- Ties together the three cross plates of a robot's tool head, which carries three disruptors, and guards them from above and from the sides.
- Datum: tool flange face and roll axis; x to the right, y forward, z up (mm).
- Cross plates: y 0 to 12, 110 to 130 and 306 to 326. All are 254 wide, with their tops at z 78 and their sides reaching down to z −11. M5 threads at mid-thickness: on top at x ±62, on each side at z 67 and −1. The first has one more on top at x 0.
- Firing terminals under the top: x ±9, y 40 to 97; leads rise from them.
- A barrel clamp's screws are tightened from above at x 20, y 276.
- Range finder hangs from the top: M3 at x 36 and 16, y 252.
- Load: 3.5 kN of recoil from one outer barrel on the middle plate, at x ±87, z 34, passed back to the first.
- The head rolls 180° each way and should be light. Outdoors; 20 a year.

A channel over the three plates does both jobs. It is one 3 mm sheet of 5052, laser-cut and folded twice, 260 mm wide with sides 92 mm deep. The bottom stays open, so that the middle plate and the barrel clamps can be fitted from there.

The recoil goes from the middle plate into the sheet through six M5 screws, on average about 580 N each, which is 39 MPa on the edge of a hole. Windows in top and sides lighten the head. At the weakest place behind the middle plate about 420 mm² remain, for some 8 MPa of direct stress. The barrel lies 87 mm off the centre and below the middle of the screws, which adds bending: the lower side screw next to it takes about 1.45 kN, or 97 MPa on the edge of its hole, and the sheet's lower edge sees some 25 MPa. 5052-H32 yields at about 190 MPa, so both hold.

Two openings are for access: a wide one over the terminals and their leads, and a 74 × 24 mm slot over the clamp's screws. A 22 mm strip between slot and opening carries the range finder. The rear edge of the top bows out by 22 mm.

The part in CadQuery (millimetres):

```python
"""Cage. Here y points backward and x to the left; the tool flange's face lies at y = -320 and the roll axis at z = -15."""

import cadquery as cq

WALL_T = 12
FLANGE_U = 320
CAGE_TO, CAGE_HALF, CAGE_TOP, CAGE_BOTTOM, CAGE_T, CAGE_BOW, CRADLE_T, CRADLE_U = 646, 130, 66, -26, 3, 22, 20, (430, 626)
BARREL_X = 87
BARREL_V = 19
CLEARANCE = {3: 3.4, 5: 5.5}
BEND_R = 4  # inside radius
BOTH = (1, -1)

CAGE_WALLS = (FLANGE_U + WALL_T / 2, *(u + CRADLE_T / 2 for u in CRADLE_U))
LENGTH = CAGE_TO - FLANGE_U
HEIGHT = CAGE_TOP - CAGE_BOTTOM

windows = [(362, 28, 5), (398, 22, 5), (505, 60, 9), (582, 60, 9)]  # middle, length and corner of each

top = cq.Workplane("XY", origin=(0, 0, CAGE_TOP))
side = cq.Workplane("YZ", origin=(-CAGE_HALF, 0, 0))

# Folded sheet, open below and at both ends
inside = (
    cq.Workplane("XY", origin=(0, -CAGE_TO, CAGE_BOTTOM))
    .box(2 * (CAGE_HALF - CAGE_T), LENGTH, HEIGHT - CAGE_T, centered=(True, False, False))
    .edges("|Y and >Z")
    .fillet(BEND_R)
)
cage = (
    cq.Workplane("XY", origin=(0, -CAGE_TO, CAGE_BOTTOM))
    .box(2 * CAGE_HALF, LENGTH, HEIGHT, centered=(True, False, False))
    .edges("|Y and >Z")
    .fillet(BEND_R + CAGE_T)
    .cut(inside)
)

# Bowed edge over the flange
cage = cage.union(
    top.moveTo(10 - CAGE_HALF, -FLANGE_U)
    .threePointArc((0, CAGE_BOW - FLANGE_U), (CAGE_HALF - 10, -FLANGE_U))
    .close()
    .extrude(-CAGE_T)
)

# Openings in the top
for x, u, length in ((0, 338, 24), (75, 338, 80), (0, CAGE_WALLS[2] - 14, 44), (BARREL_X + 2, CAGE_WALLS[2], 36)):
    places = [(x, -u), (-x, -u)] if x else [(0, -u)]
    cage = cage.cut(top.pushPoints(places).slot2D(length, 5).extrude(-CAGE_T))
for u, length, corner in windows:
    cage = cage.cut(
        top.pushPoints([(BARREL_X, -u), (-BARREL_X, -u)])
        .rect(50 if length > 30 else 38, length)
        .extrude(-CAGE_T)
        .edges("|Z")
        .fillet(corner)
    )
cage = cage.cut(
    top.pushPoints([(s * (BARREL_X + d), -458) for s in BOTH for d in (-14, 14)])
    .slot2D(18, 6)
    .extrude(-CAGE_T)
)
half = [(56, -345), (56, -412), (40, -424), (40, -562)]
cage = cage.cut(
    top.polyline([*half, *[(-x, y) for x, y in half[::-1]]])
    .close()
    .extrude(-CAGE_T)
    .edges("|Z and (not <Y)")
    .fillet(6)
    .edges("|Z and <Y")
    .fillet(8)
)
cage = cage.cut(top.pushPoints([(0, -596)]).slot2D(74, 24).extrude(-CAGE_T))

# Openings through both sides
for u, length, corner in [(394, 32, 4), (424, 12, 4), *windows[2:]]:
    cage = cage.cut(
        side.pushPoints([(-u, BARREL_V)])
        .rect(length, 52)
        .extrude(2 * CAGE_HALF)
        .edges("|X")
        .fillet(corner)
    )
cage = cage.cut(
    side.pushPoints([(-455, BARREL_V - 18), (-455, BARREL_V + 18)])
    .slot2D(16, 6, 90)
    .extrude(2 * CAGE_HALF)
)

# Cage screws, and the cage plate screw in the middle
cage = cage.cut(
    top.pushPoints([*[(i * 62, -u) for i in BOTH for u in CAGE_WALLS], (0, -CAGE_WALLS[0])])
    .circle(CLEARANCE[5] / 2)
    .extrude(-CAGE_T)
)
cage = cage.cut(
    side.pushPoints([(-u, v) for u in CAGE_WALLS for v in (52, -16)])
    .circle(CLEARANCE[5] / 2)
    .extrude(2 * CAGE_HALF)
)

# Range laser screws
cage = cage.cut(
    top.pushPoints([(x, -572) for x in (-36, -16)])
    .circle(CLEARANCE[3] / 2)
    .extrude(-CAGE_T)
)

result = cage
```
